Chips and dust must be kept out of a 19 mm wide slot along the top of a slider's body, 210 mm long, while a table travels 106 mm through it at 500 mm/s. The cover for this slot lies in a recess 26 mm wide, is drawn down by two magnet strips along the slot's edges, and is clamped at both ends by bars 7 mm wide, centred 5 mm beyond the body, whose M3 screws stand 28.5 mm apart. At the table it rises 7.8 mm over a guide of 120 mm radius and goes back down under round lips at either end, where it bends to about 60 mm radius; 10,000 are needed a year.

The cover has to be magnetic, springy and proof against rust, which suits hard-rolled stainless 301 strip. It is bought slit to width and only cut to length.

At 25 mm wide it overlaps the slot by 3 mm on each side and passes between the clamp screws with 0.25 mm at each edge, so it needs no holes.

Thickness decides the bending stress. At 0.1 mm and 60 mm radius it is 193,000 x 0.1 / 120 = 160 MPa, far below the yield of spring-hard strip; twice the thickness would double it on every pass.

The band is flat when free. Fitted, it lies flat on the body, climbs at 13° over the table and comes down again, an arch about 109 mm long that travels with the table. The ends finish flush with the outer edges of the clamps, 227 mm apart. The arch takes a little more, so the strip is cut about 228.4 mm long.

The model, in CadQuery:

```python
"""Seal band. From its rear end toward -y. Flat when free; the guide and the holders bend it over the table wherever that stands."""

import math
import cadquery as cq

STROKE = 100
OVERTRAVEL = 3
TRAVEL = STROKE + 2 * OVERTRAVEL
TABLE_END = 52  # table's middle to the body's end, at either stop
BODY_L = TRAVEL + 2 * TABLE_END
BAND_W = 25
BAND_T = 0.1
BAND_LIFT = 7.8  # at the guide's crown
BAND_R = (60, 120)  # under the holders' lips, 160 MPa, and over the guide
BAND_ANGLE = 13
BAND_CREST = 0.2  # between the arch's two halves
STOPPER_W = 7
STOPPER_Y = 5  # from each end of the body


def tan(degrees):
    return math.tan(math.radians(degrees))


def outline(corners):
    """A polygon of corners (u, v) or (u, v, radius), which turn by BAND_ANGLE where they are round."""
    points = [cq.Vector(*c[:2]) for c in corners]
    profile = cq.Workplane("YZ").moveTo(*corners[0][:2])
    for i, (u, v, *radius) in enumerate(corners[1:], 1):
        if radius:
            setback = radius[0] * tan(BAND_ANGLE / 2)
            start, end = (
                points[i] + (points[j] - points[i]).normalized() * setback
                for j in (i - 1, i + 1)
            )
            profile = profile.lineTo(start.x, start.y).tangentArcPoint((end.x, end.y), relative=False)
        else:
            profile = profile.lineTo(u, v)
    return profile.close()


def both_sides(half):
    return [*half, *((-c[0], *c[1:]) for c in reversed(half))]


middle, length = -TABLE_END - STOPPER_Y - STOPPER_W / 2, BODY_L + 2 * STOPPER_Y + STOPPER_W
half_turn = tan(BAND_ANGLE / 2)
crown = BAND_CREST / 2 + BAND_R[1] * half_turn
foot = crown + BAND_LIFT / tan(BAND_ANGLE)


def side(t):
    """The band's face that lies t above its underside."""
    corners = [(foot + t * half_turn, t, BAND_R[0] + BAND_T - t), (crown + t * half_turn, BAND_LIFT + t, BAND_R[1] + t)]
    return [(0, t), *((middle + y, *rest) for y, *rest in both_sides(corners)), (-length, t)]


result = outline(side(0) + side(BAND_T)[::-1]).extrude(BAND_W / 2, both=True)
```
